A PTFE filter membrane, 47 mm across and only 0.2 mm thick, needs a support on each face that lets air through but keeps it from bulging, even at 1 bar when it is wet and blocked. The support lies in a bore of 47.8 mm on a ledge that is open inside 42 mm, and an O-ring of 44 mm bore and 2 mm cord presses on the rim of the upper one; the air may carry saline mist, and with two filters in each machine 160 supports are needed a year.

Saline mist calls for 316, and a flat perforated disc needs no tool if it is laser-cut. Both faces are alike, so one piece serves above and below the membrane. Burrs have to come off after cutting, because they would pierce 0.2 mm of PTFE.

The disc is 47.6 mm across, 0.1 mm clear of the bore all round. Its 91 holes of 2.5 mm lie in five rings around a middle one, 3.8 mm apart. The outermost end at 40.5 mm diameter, inside the 42 mm opening, so the rim is whole where ledge and O-ring press on it. Together the holes open 447 mm², about a third of the opening.

Thickness is settled by the blocked membrane. The upper disc has the wider span if the air pushes it against the O-ring, 46 mm across at its middle. A solid disc 1 mm thick would then see about 1.24 x 0.1 x 23² = 66 MPa at 1 bar. Only 1.3 mm in every 3.8 is metal, which raises this to about 190 MPa, just below the yield of 316 at a little over 200.

The model, in CadQuery:

```python
"""Filter screen."""

import cadquery as cq

SCREEN_D = 47.6
SCREEN_T = 1
SCREEN_HOLE = 2.5
SCREEN_PITCH = 3.8
SCREEN_RINGS = 5


def make_filter_screen():
    screen = cq.Workplane("XY").circle(SCREEN_D / 2)
    for k in range(SCREEN_RINGS + 1):
        screen = screen.polarArray(k * SCREEN_PITCH, 0, 360, 6 * k or 1).circle(
            SCREEN_HOLE / 2
        )
    return screen.extrude(SCREEN_T)


result = make_filter_screen()
```
